- A sample cooler hangs from two clamps. At each, an M5 screw passes down through the cooler's ABS lid into a cold aluminium wall. This part takes the screw's preload in place of the lid.
- Four go into each instrument: 600 a year.
- Datum: the screw's axis.
- Below is the wall's top edge, 8 mm wide and centred on the axis.
- Above is the clamp's flat foot, 17 mm wide. It reaches 13.5 mm forward and 16.5 mm back.
- Foot and wall are 12 mm apart, which is also the lid's thickness. The lid's opening will be milled to suit the part.
- Foam starts 9 mm from the axis, towards the cooler's middle.
- Allow for 3,000 N of lasting preload.
- The wall runs up to 19 K colder than the clamp, and the whole cooler should leak no more than 0.9 W/K. Condensation is possible.

The pad has to be stiff under lasting pressure and still conduct badly.

- **Material:** phenolic laminate. ABS would creep under the preload and let the screw go slack. Aluminium would pass about 160 x 0.000221 / 0.012 = 2.9 W/K, three times the whole cooler's allowance. Laminate, at about 0.3 W/mK, passes 0.006 W/K.
- **Plan:** 10 x 26 mm. It lies wholly under the clamp's foot and covers the wall's 8 mm with 1 mm to spare on each side. It ends 4 mm short of the foam.
- **Pressure:** the wall touches 8 x 26 mm less the hole and the rounded corners, or 178 mm². 3,000 / 178 = 17 MPa, which is low for laminate.
- **Height:** 12 mm, the full distance from wall to foot.
- **Corners:** 4.2 mm radius, so that an 8 mm cutter can mill the matching opening in the lid.
- **Hole:** 5.5 mm, clearance for M5.
- **Process:** milled from a block, with no coating.

CAD program (build123d, mm):

```python
"""Hanger pad. The screw's axis stands at X = 0, Y = 68.5, and -Y is forward; the wall's top edge is at Z = 229 and the clamp's foot at Z = 241."""

from build123d import *

X, Y, Z = Vector(1, 0, 0), Vector(0, 1, 0), Vector(0, 0, 1)
CUT = Mode.SUBTRACT
MODULE_TOP = 241
CLAMP_FOOT_Y = 68.5
LINER_Z = (42, 229)
HANGER_PAD = (10, 26)
CLEARANCE = {2.5: 2.9, 3: 3.4, 4: 4.5, 5: 5.5, 6: 6.6}


def pm(half, middle=0):
    return middle - half, middle + half


def seat(at, z_dir, x_dir=None):
    return Location(Plane(at, x_dir=x_dir, z_dir=z_dir))


def prism(axis, span, outline, mode=Mode.ADD):
    """Extrudes an outline of (u, v) or (u, v, corner radius) over a span of X (u, v = y, z), Y (x, z) or Z (x, y)."""
    plane = Plane.YZ.offset(min(span)) if axis == X else Plane.XZ.offset(-max(span)) if axis == Y else Plane.XY.offset(min(span))
    with BuildSketch(plane) as sketch:
        Polygon(*[corner[:2] for corner in outline], align=None)
        for u, v, radius in (corner for corner in outline if len(corner) == 3 and corner[2]):
            fillet(sketch.vertices().sort_by_distance((u, v, 0))[0], radius)
    extrude(sketch.sketch, abs(span[1] - span[0]), dir=plane.z_dir, mode=mode)


def rect(u, v, radius=0):
    return [(u[0], v[0], radius), (u[1], v[0], radius), (u[1], v[1], radius), (u[0], v[1], radius)]


def turned(profile, places=(Location(),), mode=Mode.ADD):
    """Revolves a profile of (radius, z) about the z axis of each place."""
    with BuildSketch(Plane.XZ) as sketch:
        Polygon(*profile, align=None)
    with Locations(*places):
        add(Solid.revolve(sketch.sketch.face(), 360, Axis.Z), mode=mode)


HOLES = []  # the hole table of the pieces built so far


def drill(points, way, d, depth, flat=False, tap=0, tap_depth=0, sink=0, ream=False):
    """Holes from points along a way; tap is the thread's diameter, sink a countersink's."""
    wide = tap or d
    mouth = [(sink / 2, 0), (wide / 2, (sink - wide) / 2)] if sink else [(wide / 2, 0)]
    thread = [(tap / 2, tap_depth), (d / 2, tap_depth)] if tap else []
    profile = [(0, 0), *mouth, *thread, (d / 2, depth), (0, depth + (0 if flat else 0.3 * d))]
    turned(profile, [seat(at, way) for at in points], CUT)
    HOLES.extend(dict(at=Vector(at), way=way, d=d, depth=depth, flat=flat, tap=tap, tap_depth=tap_depth, sink=sink, ream=ream) for at in points)


def hanger_plan(u, play=0):
    return rect(pm(HANGER_PAD[0] / 2 + play, u), pm(HANGER_PAD[1] / 2 + play, CLAMP_FOOT_Y), 4.2)


with BuildPart() as part:
    prism(Z, (LINER_Z[1], MODULE_TOP), hanger_plan(0))
    drill([(0, CLAMP_FOOT_Y, MODULE_TOP)], -Z, CLEARANCE[5], MODULE_TOP - LINER_Z[1])

result = part.part
```
